Five hubs a year are needed for a display drone. The hub joins four propeller arms and their guards to the body.

Datum: hub centre at arm height, X crosswise, Z up.

- Body deck at Z -29: a 102 mm opening, and four M3 threads on radius 30 at 45°.
- From Y ±80.5 outward the body rises above its deck, 60 mm wide about X 0 and up to Z -1.6. The hub must clear it.
- Arms lie at 44° to X. Their spigots are 18 mm round with level flats 15 mm apart, axis at Z -1.6, ending 77 mm out, with an M3 thread from above 88 mm out.
- Guards meet the hub on flat faces 103 mm out, square to the arms. Each has a tab 14 long, 9 wide and 11 high, 32 mm beside the arm toward X, top at Z 6, threaded M3 from above 8.5 mm in. An M3 screw enters along the arm, 46 mm to its other side, at Z -9.
- A 98 mm round cover sits at Z -2, with M3 screws on radius 41 at 45°.
- Screws in the body on radius 42, on the axes, must stay reachable.
- Load: 20 N down on a guard's rim, 302 mm beyond its face.

A press on a guard's rim brings 20 N x 302 mm = 6 N m to one joint, so the sockets need depth and a tie to the outer skin. Inside a shell such sockets could hardly be cleared of supports. I sinter the hub in PA12, open at the top.

The skin is 1.2 mm thick or a little more. Each arm's socket is a tube with walls of 1.75 mm or more, carried by a 2 mm upright rib. It has 0.5 mm of play, and the screw from above draws the spigot up against the roof, which takes that play out. The guard's tab gets a boxed pocket on the same principle.

A lip of 101 mm, 3 mm deep, centres the hub in the deck. The 92 mm opening under the cover gives access to the deck screws, and four 9 mm holes in the floor let a driver through to the screws below. A 46 mm hole in the floor helps the powder out.

The part in CadQuery (millimetres):

```python
"""Hub."""

import math
import cadquery as cq


def sin(degrees):
    return math.sin(math.radians(degrees))


def cos(degrees):
    return math.cos(math.radians(degrees))


def polar(radius, degrees, about=(0, 0)):
    return (about[0] + radius * cos(degrees), about[1] + radius * sin(degrees))


M3_CLEAR = 3.4
M3_RECESS = 6.2
INSERT_D, INSERT_L, INSERT_HOLE, BOSS_D = 4, 6, 8.5, 9
LEAD_IN = 0.4
SINTER_PLAY = 0.5
WALL = 1.2
ROTOR_REACH = 255
ARM_ANGLE = 44
ROTOR = polar(ROTOR_REACH, ARM_ANGLE)
RING_PITCH = 54
POST = [  # height, half angle, radius, thickness
    (-28, 10.5, 143, 8), (-24.5, 7.8, 145, 10), (-17, 4.9, 149, 11), (-8, 3.2, 151.5, 11), (2, 2.7, 152, 11), (11, 3.1, 150.5, 11), (18, 4.4, 147, 11), (24.5, 7.6, 142.5, 10), (28, 10.5, 140, 8)]
WEB_ANGLE = 17  # added to each half angle in POST, for the wide root of the guard that meets the hub
ARM_DROP = 1.6
SPIGOT_D, SPIGOT_END, SPIGOT_FLAT, ARM_SCREW_AT, ARM_SCREW_L = 18, 178, 7.5, 167, 10  # from the rotor's axis
SPIGOT_TOP = SPIGOT_FLAT - ARM_DROP
SPIGOT_WALL = 2
HUB_BOTTOM, HUB_REACH = -29, 103
HUB_FLARE = [(142, 28.5), (153, 22.5), (170, 14), (200, 5), (256, 0)]  # its top: distance from the nearest rotor, height
HUB_WAIST, HUB_SIDE, HUB_FRONT, HUB_NOTCH = (76, 94), (96, 24), (30, 106), (31, 80)  # its plan
HUB_TUCK = [12, 5, 1, 0, 1, 4, 8, 11, 12]  # how far its flanks draw in, at the heights of POST
GUARD_SCREW, GUARD_SCREW_L = (46, -9), 12  # beside the arm, height
TAB = (14, 9, 11)
TAB_Y = -32
TAB_TOP = 6
TAB_SCREW_AT = 8.5
COVER_R = 49
COVER_SEAT = -2
COVER_SCREW_R = 41
HUB_SCREW_R = 30
DECK_BORE = 102
DECK_LIP = 3
LIP_T = 2
POWDER_PORT = 46
DRIVER_HOLE = 9
CABIN_SCREW_R = 42
BODY_FLOOR = 2.5


def bore(at, way, d, depth):
    """A round hole (or, added, a boss) from a point along a direction."""
    return cq.Workplane(obj=cq.Solid.makeCylinder(d / 2, depth, cq.Vector(*at), cq.Vector(*way)))


def lead_in(at, way, d):
    """The chamfer at the mouth of a hole."""
    return cq.Workplane(obj=cq.Solid.makeCone(d / 2 + LEAD_IN, d / 2, LEAD_IN, cq.Vector(*at), cq.Vector(*way)))


def socket(at, way, d, depth):
    """A round hole with a lead-in."""
    return bore(at, way, d, depth).union(lead_in(at, way, d))


def peg(at, way, d, length):
    """A round peg with a chamfered end."""
    end = cq.Vector(*at) + cq.Vector(*way) * (length - LEAD_IN)
    tip = cq.Solid.makeCone(d / 2, d / 2 - LEAD_IN, LEAD_IN, end, cq.Vector(*way))
    return bore(at, way, d, length - LEAD_IN).union(cq.Workplane(obj=tip))


def saddle(wall=0.0):
    """The quarter of the hub at +X, +Y, which flows into the root web of its guard; with wall, the room inside."""
    wires, inward = [], ARM_ANGLE + 180
    for (z, half, radius, thick), tuck in zip(POST, HUB_TUCK):
        z = HUB_BOTTOM + wall if z == POST[0][0] else z
        half, inner, outer = half + WEB_ANGLE, radius - thick / 2, radius + thick / 2
        spot = lambda r, a: cq.Vector(*polar(r, inward + a, ROTOR), z)
        flanks = []
        for s, middle, end, way in ((1, polar(tuck / 2, 125, HUB_SIDE), (HUB_WAIST[0] - tuck, 0), (0, -1, 0)), (-1, polar(0.8 * tuck, -20, HUB_FRONT), (0, HUB_WAIST[1] - tuck), (-1, 0, 0))):
            along = cq.Vector(-sin(inward + s * half), cos(inward + s * half), 0) * s
            tangents = [along, cq.Vector(*way)]
            points = [spot(inner, s * half), spot(radius, s * (half + math.degrees(thick / 2 / radius))), spot(outer + 0.5, s * half), cq.Vector(*middle, z), cq.Vector(*end, z)]
            flank = cq.Edge.makeSpline(points, tangents=tangents, scale=False)
            if wall:
                steps = (0, 0.04, 0.08, 0.12, 0.17, 0.25, 0.4, 0.6, 0.8, 1)
                points = [flank.positionAt(t) + flank.tangentAt(t).cross(cq.Vector(0, 0, s * 1.35 * wall)) for t in steps]
                flank = cq.Edge.makeSpline(points, tangents=tangents, scale=False)
            flanks.append(flank)
        side, front = flanks
        centre = cq.Vector(0, 0, z)
        wires.append(cq.Wire.assembleEdges([
            cq.Edge.makeThreePointArc(front.startPoint(), spot(inner + 1.35 * wall, 0), side.startPoint()),
            side,
            cq.Edge.makeLine(side.endPoint(), centre),
            cq.Edge.makeLine(centre, front.endPoint()),
            front,
        ]))
    top = [(r, z - 1.1 * wall) for r, z in HUB_FLARE]
    flare = (
        cq.Workplane("XZ", origin=(*ROTOR, 0))
        .moveTo(*top[0])
        .spline(top[1:], includeCurrent=True)
        .lineTo(HUB_FLARE[-1][0], RING_PITCH)
        .lineTo(120, RING_PITCH)
        .lineTo(120, top[0][1])
        .close()
        .revolve(360, (0, 0, 0), (0, 1, 0))
    )
    notch = (
        cq.Workplane("XY")
        .box(2 * (HUB_NOTCH[0] + wall), 60, 2 * RING_PITCH, centered=(True, False, True))
        .translate((0, HUB_NOTCH[1] - wall, 0))
    )
    return cq.Workplane(obj=cq.Solid.makeLoft(wires)).cut(flare).cut(notch)


def on_arm(part):
    """Places a part from the frame of the rear right rotor: X runs outward along the arm."""
    return part.rotate((0, 0, 0), (0, 0, 1), ARM_ANGLE).translate((*ROTOR, 0))


GUARD_JOINT = HUB_REACH - ROTOR_REACH


def joint_box(length, width, height, y, top):
    """A box that reaches inward from the guard's joint, in the arm's frame."""
    return (
        cq.Workplane("XY")
        .box(length, width, height, centered=(False, True, False))
        .translate((GUARD_JOINT - length, y, top - height))
    )


def outboard(x):
    """All that lies further out along the arm than x."""
    return on_arm(cq.Workplane("XY").box(100, 400, 4 * RING_PITCH, centered=(False, True, True)).translate((x, 0, 0)))


def spigot_socket(start, end):
    """The keyed socket for an arm's spigot, in the arm's frame. Its screw draws the spigot up against the roof."""
    height = 2 * SPIGOT_FLAT + SINTER_PLAY
    flats = (
        cq.Workplane("YZ", origin=(start, 0, 0))
        .center(0, SPIGOT_TOP - height / 2)
        .rect(2 * SPIGOT_D, height)
        .extrude(end - start)
    )
    return (
        cq.Workplane("YZ", origin=(start, 0, 0))
        .center(0, -ARM_DROP)
        .circle((SPIGOT_D + SINTER_PLAY) / 2)
        .extrude(end - start)
        .intersect(flats)
    )


def four_quarters(quarter):
    half = quarter.union(quarter.mirror("YZ"))
    return half.union(half.mirror("XZ"))


top_screws = [((-ARM_SCREW_AT, 0, SPIGOT_TOP), ARM_SCREW_L), ((GUARD_JOINT - TAB_SCREW_AT, TAB_Y, TAB_TOP), GUARD_SCREW_L)]
socket_length, tab_room = SPIGOT_END + GUARD_JOINT + SINTER_PLAY, [size + SINTER_PLAY for size in TAB]

# what stands in the room of one quarter, in the arm's frame
fittings = (
    bore((GUARD_JOINT, 0, -ARM_DROP), (-1, 0, 0), SPIGOT_D + 2 * SPIGOT_WALL, socket_length + SPIGOT_WALL)
    .union(joint_box(socket_length, SPIGOT_WALL, 2 * RING_PITCH, 0, RING_PITCH))
    .union(joint_box(tab_room[0] + WALL, tab_room[1] + 2 * WALL, tab_room[2] + 2 * WALL, TAB_Y, TAB_TOP + WALL))
)
for at, _ in top_screws:
    fittings = fittings.union(bore(at, (0, 0, 1), BOSS_D, RING_PITCH))
fittings = fittings.union(bore((GUARD_JOINT, *GUARD_SCREW), (-1, 0, 0), BOSS_D, INSERT_HOLE + 2))

holes = spigot_socket(GUARD_JOINT - socket_length, GUARD_JOINT).union(joint_box(*tab_room, TAB_Y, TAB_TOP))
for (x, y, z), length in top_screws:
    holes = holes.union(bore((x, y, z - 1), (0, 0, 1), M3_CLEAR, RING_PITCH))
    holes = holes.union(bore((x, y, z + length - INSERT_L), (0, 0, 1), M3_RECESS, RING_PITCH))
holes = holes.union(socket((GUARD_JOINT, *GUARD_SCREW), (-1, 0, 0), INSERT_D, INSERT_HOLE))

room = saddle(WALL).cut(outboard(GUARD_JOINT - WALL)).cut(on_arm(fittings))
quarter = saddle().cut(outboard(GUARD_JOINT)).cut(room).cut(on_arm(holes))
hub = four_quarters(quarter)

# rim and posts for the cover
rim = cq.Workplane("XY").workplane(offset=COVER_SEAT - 2)
posts = (
    cq.Workplane("XY")
    .workplane(offset=HUB_BOTTOM)
    .polarArray(COVER_SCREW_R, 45, 360, 4)
    .circle(BOSS_D / 2 - 0.3)
    .extrude(COVER_SEAT - HUB_BOTTOM)
)
hub = (
    hub.union(rim.circle(COVER_R + 2).extrude(5.5))
    .cut(bore((0, 0, COVER_SEAT - 2), (0, 0, 1), 2 * (COVER_R - 3), 20))
    .union(posts)
    .cut(bore((0, 0, COVER_SEAT), (0, 0, 1), 2 * (COVER_R + SINTER_PLAY), 20))
)
for k in range(4):
    hub = hub.cut(socket((*polar(COVER_SCREW_R, 45 + 90 * k), COVER_SEAT), (0, 0, -1), INSERT_D, INSERT_HOLE))

# locating lip, screw seats, and the driver's way down to the cabin's screws
hub = hub.union(peg((0, 0, HUB_BOTTOM), (0, 0, -1), DECK_BORE - 2 * SINTER_PLAY, DECK_LIP))
hub = hub.cut(bore((0, 0, HUB_BOTTOM), (0, 0, -1), DECK_BORE - 2 * (SINTER_PLAY + LIP_T), DECK_LIP))
for k in range(4):
    at = (*polar(HUB_SCREW_R, 45 + 90 * k), HUB_BOTTOM)
    hub = hub.union(bore(at, (0, 0, 1), BOSS_D + 1, BODY_FLOOR))
    hub = hub.cut(bore(at, (0, 0, 1), M3_CLEAR, BODY_FLOOR))
    hub = hub.cut(bore((*polar(CABIN_SCREW_R, 90 * k), HUB_BOTTOM), (0, 0, 1), DRIVER_HOLE, WALL))
hub = hub.cut(bore((0, 0, HUB_BOTTOM), (0, 0, 1), POWDER_PORT, WALL))

result = hub
```
